On a dinosaur figure's swinging tail, one cross-member has two jobs: it holds a hoop that shapes the skin, and it bears a pair of spikes.

It lies across the top of the tail's beam, which is 40 mm wide. Measured from the beam's middle, the hoop's 6 mm bar stands upright at 116 mm on each side, directly behind your piece. A round steel socket for a spike, 20 mm across, is welded to its front and upper side 58 mm out on each side.

Visitors will tug at the spikes: allow 100 N sideways, 180 mm from the member. Skin and wind add little. Damp air. One per tail, 24 tails a year.

The tug decides the size. 100 N at 180 mm is 18 N·m, which bends the member between the spike's socket and the beam's edge. In 12 mm round bar that is 18 N·m / 170 mm³ = 106 MPa. S355 keeps a margin of more than three, useful for a part that is shut in under the skin.

Round bar suits the job because the sockets can be welded on at any lean, with no flat to match. It is sawn square to 236 mm, so that each end stands 2 mm past the middle of the hoop's bar and the weld has a crossing to sit in.

There are no holes or bends. The bar lies on the beam and touches the hoop, so it is easily located by hand before welding. It is painted with the tail's frame.

The part in build123d (millimetres):

```python
"""Tail bearer B, drawn on end: it runs up z from one end at the origin, and the beam's middle lies at z = 118."""

import math
from bisect import bisect
from collections import namedtuple
from build123d import *

TAIL_AXIS = Vector(0, 940, 0)  # tail swing, upright
X, Y, Z = Vector(1, 0, 0), Vector(0, 1, 0), Vector(0, 0, 1)
Form = namedtuple("Form", "rows ends pitch swells folds standing ridges blend", defaults=(None, (), (), False, (), None))


def lying(*rows):
    """Rows of a form that is the same on both sides, from (y, half width, bottom, widest line, top, fullness above, fullness below)."""
    return tuple((y, -half, half, bottom, top, mid, above, below) for y, half, bottom, mid, top, above, below in rows)


TAIL = Form(
    lying((925, 238, 945, 1250, 1555, 2.0, 2.0), (1020, 231, 952, 1250, 1548, 2.0, 2.0), (1150, 220, 970, 1237, 1505, 2.0, 2.0), (1500, 170, 985, 1180, 1375, 2.0, 2.0), (1900, 125, 978, 1120, 1262, 2.0, 2.0), (2300, 92, 965, 1066, 1168, 2.0, 2.0),
          (2650, 58, 968, 1032, 1096, 2.0, 2.0), (2940, 24, 1000, 1026, 1052, 2.0, 2.0)),
    (24, 40), ((925, 60), (1900, 48), (2650, 34), (2940, 22)))


def flow(rows, s):
    """The row at s, on smooth curves that pass through the given rows and never overshoot them."""
    k = min(max(bisect([r[0] for r in rows], s) - 1, 0), len(rows) - 2)
    step = rows[k + 1][0] - rows[k][0]
    t, row = (s - rows[k][0]) / step, []
    for i in range(1, len(rows[0])):
        before, here, after = ((rows[j + 1][i] - rows[j][i]) / (rows[j + 1][0] - rows[j][0]) for j in (max(k - 1, 0), k, min(k + 1, len(rows) - 2)))
        p, q = (2 * here * other / (here + other) if here * other > 0 else 0 for other in (before, after))
        row.append((1 + 2 * t) * (1 - t) ** 2 * rows[k][i] + t * (1 - t) ** 2 * step * p + t * t * (3 - 2 * t) * rows[k + 1][i] + t * t * (t - 1) * step * q)
    return row


def domed(form, s):
    """The share of its full size that the domes at its ends leave of a form at s."""
    into = max(1 - (s - form.rows[0][0]) / form.ends[0], 1 - (form.rows[-1][0] - s) / form.ends[1], 0)
    return math.sqrt(max(1 - into * into, 0))


def outline(form, s, turns, wall=0):
    """Points of the form's section at s, a wall inside it. A turn of 0 is the +a side, 0.25 the +b side."""
    a0, a1, b0, b1, mid, above, below = flow(form.rows, s)
    dome, points = domed(form, s), []
    for turn in turns:
        across, up = math.cos(turn * math.tau), math.sin(turn * math.tau)
        high, full = (b1 - mid, above) if up > 0 else (mid - b0, below)
        reach = (abs(across) ** full + abs(up) ** full) ** (-1 / full)
        a, b = (a0 + a1) / 2 + ((a1 - a0) / 2 * dome - wall) * reach * across, mid + (high * dome - wall) * reach * up
        points.append(Vector(a, b, s) if form.standing else Vector(a, s, b))
    return points


def corners_at(form, s, sides, wall):
    """The corners of the hollow at s, a wall inside the skin, from the lowest one round."""
    return outline(form, s, [(k + 0.5) / sides - 0.25 for k in range(sides)], wall)


def at(origin, z=Z, x=None):
    """A place: where a piece's origin lies, and the ways in which its z and x point."""
    return Plane(origin=origin, z_dir=z, x_dir=x).location


UP = (Align.CENTER, Align.CENTER, Align.MIN)
Square = namedtuple("Square", "size wall length start end deep", defaults=(0, 0, 0))  # tube, or bar if it has no wall; start and end are mitres; deep: its size along x, if it is oblong
Round = namedtuple("Round", "d wall length")
Bent = namedtuple("Bent", "section points radii")  # section: (d, wall) if round, else (width in the bend, height, wall)


def strut(size, wall, start, end, start_face, end_face):
    """A square tube in the middle plane from start to end, mitred to the faces that it meets, and its place."""
    way = (end - start).normalized()
    side = X.cross(way)
    mitres = (round(math.degrees(math.atan(-face.dot(side) / face.dot(way))), 2) for face in (start_face, end_face))
    return Square(size, wall, round((end - start).length, 2), *mitres), at(start, way, side)


def bent(section, points, radius):
    return Bent(section, tuple(points), tuple(radius) if isinstance(radius, tuple) else (radius,) * (len(points) - 2))


def hoop(form, s, sides, wall, d):
    """A bar hoop that lies against the inside of the foam; its ends meet at the bottom."""
    corners = corners_at(form, s, sides, wall + d / 2 - 1)
    return bent((d, 0), [Vector(0.4, s, corners[0].Z), *corners, Vector(-0.4, s, corners[0].Z)], 2 * d)


def hoop_x(spec, z):
    """The half width of a hoop at height z."""
    return next(a.X + (b.X - a.X) * (z - a.Z) / (b.Z - a.Z) for a, b in zip(spec.points, spec.points[1:]) if a.Z < z <= b.Z)


TRUSS = 40
Hub = namedtuple("Hub", "bar bore pin pin_z")  # square bar, reamed for its shaft after welding and pinned across it along y
TAIL_HUB = Hub(Square(40, 0, 176), 25, 8, 162)  # it reaches nearly from bearing to bearing, so that the shaft hardly bends
LIGHT_BAR = 6
TAIL_ROOT, TAIL_END = TAIL_AXIS + Vector(0, TAIL_HUB.bar.size / 2, 1240), Vector(0, 2540, 1037)
TAIL_BEAM, TAIL_BEAM_PLACE = strut(TRUSS, 2, TAIL_ROOT, TAIL_END, Y, TAIL_END - TAIL_ROOT)
TAIL_BEAM = TAIL_BEAM._replace(deep=60)
TAIL_WALL, TAIL_SIDES, TAIL_HOOP_YS, TAIL_BEARER_D = 30, 8, (1250, 1600, 1950, 2280), 12
TAIL_HOOPS = [hoop(TAIL, y, TAIL_SIDES, TAIL_WALL, LIGHT_BAR) for y in TAIL_HOOP_YS]
TAIL_SLOPE = (TAIL_END - TAIL_ROOT).normalized()
TAIL_BEARER_PLACES = [TAIL_ROOT + TAIL_SLOPE * ((y - (LIGHT_BAR + TAIL_BEARER_D) / 2 - TAIL_ROOT.Y) / TAIL_SLOPE.Y) + Z * ((TAIL_BEAM.deep + TAIL_BEARER_D) / 2 / TAIL_SLOPE.Y + 0.02) for y in TAIL_HOOP_YS]
TAIL_BEARERS = [Round(TAIL_BEARER_D, 0, round(2 * hoop_x(spec, p.Z) + 4)) for spec, p in zip(TAIL_HOOPS, TAIL_BEARER_PLACES)]
spec = TAIL_BEARERS[1]

with BuildPart() as stock:
    Cylinder(spec.d / 2, spec.length, align=UP)
    if spec.wall:
        Cylinder(spec.d / 2 - spec.wall, spec.length, align=UP, mode=Mode.SUBTRACT)

result = stock.part
```
